Four steel straps hold two aluminium pressure cylinders under a seabed frame, and each strap needs a lining. The cylinder is 176 mm across. The strap is 30 mm wide and goes half round it with an inside radius of 90 mm. From the level of the cylinder's axis both sides run on straight for 52.5 mm to the bends of the ears. Each end of the strap is pulled with 330 N on deck and at least 290 N at depth. The cylinder has its own zinc anodes and must stay electrically insulated from the strap. It weighs 185 N, and two straps together must keep it from sliding endwise. The lining stays in seawater at 100 bar for six months; eight are needed a year.

The gap between cylinder and strap is 2 mm, so that is the thickness. What matters most is insulation: ordinary black rubber can hold enough carbon to conduct, so this is EPDM of a mineral-filled, insulating grade.

The strip covers the strap's full 30 mm width. It follows the half circle and runs 50 mm along each straight side, which stops it 2.5 mm short of the bends, where it would ruck up. Laid flat it is about 380 mm long.

At 330 N the rubber bears only 330 / (30 x 88) = 0.13 MPa, so it should creep little. With friction of 0.3 on wet rubber, two linings hold 2 x 290 x 0.3 x 3.14 = 546 N, about three times the cylinder's weight.

A strip needs no mould. It is cut from sheet with a knife, laid round the strap's curve and glued there. A laser would char the edges, and that soot can conduct across the 2 mm from strap to cylinder.

The model, in CadQuery:

```python
"""Strap liner."""

import cadquery as cq

CYL_D = 176
SADDLE_T = 30
STRAP_LINER_T, STRAP_LINER_LEG = 2, 50  # rubber in each strap insulates the aluminium cylinder and its anodes from the stainless frame

d = CYL_D
width = SADDLE_T
t = STRAP_LINER_T
leg = STRAP_LINER_LEG

r_in = d / 2
r_out = r_in + t

lining = (
    cq.Workplane("XZ")
    .moveTo(-leg, r_out)
    .lineTo(0, r_out)
    .threePointArc((r_out, 0), (0, -r_out))
    .lineTo(-leg, -r_out)
    .lineTo(-leg, -r_in)
    .lineTo(0, -r_in)
    .threePointArc((r_in, 0), (0, r_in))
    .lineTo(-leg, r_in)
    .close()
    .extrude(width / 2, both=True)
)

result = lining
```
